In each large arm drive, a plate closes the motor housing's rear end. It holds the rotor's rear bearing and carries the brake. Zero is the housing's rear face, and distances run rearward.

The housing is 84 mm outside with a 70.04 mm bore, and has three M3 threads on a 77 mm circle. The motor's windings end at −3 mm. The bearing is 35 × 47 × 7 and must fix the rotor both ways; its front face lies at −0.5. Its inner ring is pressed onto the rotor's 35.01 mm journal once the plate is in place. The brake, also 84 mm across, bolts on behind with the same three screws. Its spigot enters the bearing's seat by 1.5 mm and presses on the outer ring.

A 4.5 mm motor lead in a 6 mm grommet passes 29 mm from the axis, a quarter turn from one screw. The brake holds 2 N m, and a spring loads the bearing with 40 N. Inside the seals it is dry and warm. 150 a year.

Everything here is round and about one axis, so I turn it from 6061. The pilot and rim come first; the bearing seat is then cut in soft jaws bored to that rim, which keeps the two in line.

The plate's thickness adds up from its neighbours. The bearing runs from −0.5 to 6.5 mm and the brake's spigot fills the next 1.5, so the rear face is at 8 mm. In front, a 2 mm spigot of 70 mm diameter centres the plate in the housing and stays 1 mm short of the windings. A lip 1.5 mm thick and 2 mm deep stops the bearing's outer ring, and the brake traps it from behind.

The seat is 47.02 mm, a sliding fit, so only the inner ring needs force, to go onto the shaft. Push on that ring alone and hold the shaft's front end, and no force passes through the balls. Three 3.4 mm holes pass the screws; at 2 N m each sees only 17 N sideways. The 6 mm lead hole leaves about 2.5 mm of metal to the bearing.

The model, in CadQuery:

```python
"""Large brake seat. z runs forward, and the housing's rear face lies at z = -47. The rear bearing locates the rotor both ways: its outer ring lies between this lip and the brake's spigot."""

import cadquery as cq

CLEAR = {2: 2.4, 2.5: 2.9, 3: 3.4, 4: 4.5, 5: 5.5, 6: 6.6, 8: 9, 10: 11}
TIGHT = 0.02  # play of the bearing in its seat, on the diameter
LEAD = 0.5  # lead-in chamfer
can, can_end, rear_circle, rear_m = 84, -47, 77, 3
stator = 70
lead_r, lead_hole = 29, 6
rear_bearing = (35, 47, 7)
SPIGOT_H = 2
BRAKE_SEAT_T = 8
LIP_T = 1.5

brake_z = can_end - BRAKE_SEAT_T
seat, pilot = (rear_bearing[1] + TIGHT) / 2, stator / 2
inner = cq.selectors.RadiusNthSelector(0)

plate = (
    cq.Workplane("XY", origin=(0, 0, brake_z))
    .circle(can / 2)
    .extrude(BRAKE_SEAT_T)
    .edges("%CIRCLE")
    .chamfer(LEAD)
)
plate = (
    plate.faces(">Z").workplane()
    .circle(pilot)
    .extrude(SPIGOT_H)
    .faces(">Z").edges()
    .chamfer(LEAD)
)
plate = (
    plate.faces(">Z").workplane()
    .hole(2 * (seat - 2))
    .faces(">Z").edges(inner)
    .chamfer(0.3)
)
plate = (
    plate.faces("<Z").workplane()
    .circle(seat)
    .cutBlind(-(BRAKE_SEAT_T + SPIGOT_H - LIP_T))
    .faces("<Z").edges(inner)
    .chamfer(LEAD)
)
plate = (
    plate.faces(">Z").workplane()
    .polarArray(rear_circle / 2, 0, 360, 3)
    .hole(CLEAR[rear_m])
)
plate = plate.faces(">Z").workplane().pushPoints([(0, lead_r)]).hole(lead_hole)

result = plate
```
